480 a year of a small anchor, please. It joins a thin plastic side cover (ASA, 3 mm) to a horizontal metal plate, so that the cover can be taken off with one M4 screw at each anchor and nothing shows outside.

Datum: the cover's flat inner face is x = 0 and the plate's face is z = 0. The plate is 3 or 4 mm thick and ends 12 to 16 mm short of the cover. Its 5.5 mm hole is 29 mm from the cover, and the screw comes through from the plate's far side. The same anchor must work above one plate and, turned over, below another.

If somebody pulls at the cover's edge, one anchor may see 190 N straight outward before the whole machine tips. Outdoor damp and temperatures.

The cover can't take a thread and mustn't show a screw, so the anchor is bonded to it and screwed to the plate. I print it in PA12 powder: it needs no tool, and eight to a machine nest easily in a build.

The body reaches 38 mm in from the cover, is 30 wide and 14 high. A heat-set M4 insert goes into a 5.6 mm hole, 10 deep, which leaves 4 mm under it. The plate bears on at least 22 mm of the top face.

The bond is the weak link, because a pull acts below the plate and tries to peel it. I carry the glued face 10 mm further down than the body, which makes it 20 x 30 mm. At 190 N the pull is 0.3 MPa and the 2.7 N m of tilting adds 1.3 MPa, modest for a structural adhesive. A slope joins that tongue to the body. The upper corner is cut back by 4 mm. Nothing is handed, so one shape serves both ways up.

The part in FreeCAD (millimetres):

```python
"""Cover block. Bonded to the cover at x = 0; a screw draws its face z = 0 onto the plate."""

import FreeCAD as App
import Part
from FreeCAD import Vector

FLANK = 235
WALL = 3
INSERT_HOLE = 5.6
INSERT_DEPTH = 10
BLOCK_L, BLOCK_W, BLOCK_H, BLOCK_BOLT_X = 38, 30, 14, 203

profile = [(-BLOCK_L, 0), (-4, 0), (0, -4), (0, -BLOCK_H - 10), (-4, -BLOCK_H - 10), (-14, -BLOCK_H), (-BLOCK_L, -BLOCK_H)]
points = [Vector(x, BLOCK_W / 2, z) for x, z in profile]
block = Part.Face(Part.makePolygon(points + points[:1])).extrude(Vector(0, -BLOCK_W, 0))

insert_hole = Part.makeCylinder(INSERT_HOLE / 2, INSERT_DEPTH, Vector(BLOCK_BOLT_X - FLANK + WALL, 0, -INSERT_DEPTH))
block = block.cut(insert_hole)

result = block
Part.show(result)
```
